An underwater drone is brought to neutral with loose ballast, carried in two open wells under its belly. The full load is 1.0 kg, weighed in water; half comes off for fresh water and half for a tool, always equally from both wells, and the vehicle must end within 0.1 kg of neutral. Each well is 52 mm wide, 122 mm long and 20 mm deep, with two M4 threads in its roof on the long centreline, 60 mm apart. Moving the ballast lengthwise should also correct the pitch, by 6 mm each way. It lies bare in salt water, and crews change it on the quay. Twelve pieces a vehicle make 3,600 a year.

Twelve equal plates, six to a well, share the 1.0 kg at about 83 g each in water. Coming off in pairs, they leave the vehicle within 83 g of neutral. Lead would be smaller but soft and unpleasant to handle. 316 stainless needs no coating beyond passivation.

A plate of 50 × 108 × 2.28 mm, less its slots, has 12.0 cm³. That is 96 g in air and 83 g in sea water. Six make a stack of 13.7 mm, so plates and screw heads stay inside the 20 mm.

The two holes are slots, 4.5 mm wide and 16.5 mm long. They let a stack slide 6 mm either way, and the 108 mm length leaves room for that in the well. Flat plate with two slots is a plain laser job. The corners have a 4 mm radius and the edges are tumbled, since bare hands sort these plates.

The model, in FreeCAD:

```python
"""Trim weight."""

import FreeCAD as App
import Part
from FreeCAD import Vector

CLEAR = {2: 2.4, 3: 3.4, 4: 4.5, 5: 5.5}  # ISO 273 medium
TRIM_SIZE = (50, 108, 2.28)
TRIM_SCREW_Y = 30
TRIM_SLIDE = 6


def slot(y):
    r = CLEAR[4] / 2
    top, bottom = y + TRIM_SLIDE, y - TRIM_SLIDE
    return Part.Face(Part.Wire([
        Part.LineSegment(Vector(r, bottom, 0), Vector(r, top, 0)).toShape(),
        Part.Arc(Vector(r, top, 0), Vector(0, top + r, 0), Vector(-r, top, 0)).toShape(),
        Part.LineSegment(Vector(-r, top, 0), Vector(-r, bottom, 0)).toShape(),
        Part.Arc(Vector(-r, bottom, 0), Vector(0, bottom - r, 0), Vector(r, bottom, 0)).toShape(),
    ]))


width, length, thickness = TRIM_SIZE
piece = Part.makeBox(width, length, thickness, Vector(-width / 2, -length / 2, 0))
corners = [e for e in piece.Edges if e.BoundBox.ZLength > thickness / 2]
piece = piece.makeFillet(4, corners)
for y in (-TRIM_SCREW_Y, TRIM_SCREW_Y):
    piece = piece.cut(slot(y).extrude(Vector(0, 0, thickness)))

result = piece
Part.show(result)
```
